- Closes the underside of a control cabinet that hangs behind an opening in a generator set's wall, and lets the cables in.
- Datum: x from the cabinet's middle, y inward from the wall's outer face, z from the opening's lower edge, where the floor's top lies.
- Wall: 2 mm sheet, with M5 screws from outside at x -324, 0 and 324, z -13.
- The cabinet's shell stands on the floor: 720 mm wide, back face at y 160. A seal frame stands at y 50 to 54. Both are welded to the floor.
- Below joins a cable box, 380 x 112 mm outside, centred at (30, 100). Four single-core load cables rise through it, 159 A each.
- Glands at y 106: M25 at x -305, -250 and -190; M16 at x 250.
- The door's check strap pivots at (256, 22) on a 10 mm bush with 3 mm under its flange. A gust pulls it level with 135 Pa × 0.49 m² × 356 / 76 = 0.31 kN.
- Damp air, 40 °C; 200 a year.

One bend makes this part: a 2 mm DC01 plate, 720 mm wide and reaching back to y 160, with a 31 mm lip folded down behind the wall. It is laser cut and folded, and powder coated only once the shell, the seal frame and the cable box are welded to it, as a coat laid earlier would burn and spoil the welds.

The lip has three 6.4 mm holes for M5 clinch nuts. Threads cut in the sheet itself would have only 2 / 0.8 = 2.5 turns.

All four load cables share one mouth, 366 x 82 mm. Their fields largely cancel there, whereas a steel hole round each core would heat up. The mouth leaves 7 mm of plate inside the cable box's outline at the ends and 15 mm along the sides, so the box has steel to be welded to. Its front edge lies 5 mm behind the seal frame.

Gland holes are 25.3 and 16.3 mm. The strap's bush turns in a 10.4 mm hole. Its 0.31 kN bears on 10 × 2 mm, which is 16 MPa, so the plain sheet needs no doubler.

The model, in CadQuery:

```python
"""Cabinet floor."""

import cadquery as cq

SKIN = 2
BEND_RADIUS = 2  # inside
CLINCH_HOLE = 6.4
GLAND_HOLE = 25.3
SMALL_GLAND_HOLE = 16.3
GAP = 4
STAY_HOLE = 10.4
CHECK_AT = 100
CHECK_DEPTH = 22
CONTROL_W = 716
CONTROL_H = 694
CONTROL_HINGE_X = CONTROL_W / 2 - GAP / 2
FRAME_SCREWS = [(x, 360) for x in (-324, 0, 324)]
CABINET_DEPTH = 160
CABINET_FLANGE = 31
GLAND_BOX_AT = (30, 100)
GLAND_MOUTH = (366, 82)
FLOOR_GLANDS = (-250, -190, 250)
SPARE_GLANDS = [(-305, 106)]
BAR_DEPTH = 106

CHECK_PIVOT = (CONTROL_HINGE_X - CHECK_AT, CHECK_DEPTH)

bend = SKIN + BEND_RADIUS

# Bent sheet: the floor with its flange turned down
floor = (
    cq.Workplane("YZ")
    .moveTo(SKIN, -CABINET_FLANGE)
    .lineTo(SKIN, -bend)
    .tangentArcPoint((SKIN + bend, 0), relative=False)
    .lineTo(CABINET_DEPTH, 0)
    .lineTo(CABINET_DEPTH, -SKIN)
    .lineTo(SKIN + bend, -SKIN)
    .tangentArcPoint((2 * SKIN, -bend), relative=False)
    .lineTo(2 * SKIN, -CABINET_FLANGE)
    .close()
    .extrude(CONTROL_W / 2 + SKIN, both=True)
)

# Clinch holes in the flange
clinch_holes = (
    cq.Workplane("XZ", origin=(0, SKIN, 0))
    .pushPoints([(x, CONTROL_H / 2 - z) for x, z in FRAME_SCREWS])
    .circle(CLINCH_HOLE / 2)
    .extrude(-SKIN)
)
floor = floor.cut(clinch_holes)

# Cable glands and door stay
floor = (
    floor.faces(">Z")
    .workplane(origin=(0, 0, 0))
    .pushPoints([(x, BAR_DEPTH) for x in FLOOR_GLANDS[:-1]] + SPARE_GLANDS)
    .hole(GLAND_HOLE, SKIN)
    .pushPoints([(FLOOR_GLANDS[-1], BAR_DEPTH)])
    .hole(SMALL_GLAND_HOLE, SKIN)
    .pushPoints([CHECK_PIVOT])
    .hole(STAY_HOLE, SKIN)
)

# Mouth of the gland box
gland_mouth = (
    cq.Workplane("XY", origin=(*GLAND_BOX_AT, -SKIN / 2))
    .box(*GLAND_MOUTH, SKIN)
    .edges("|Z")
    .fillet(8)
)

result = floor.cut(gland_mouth)
```
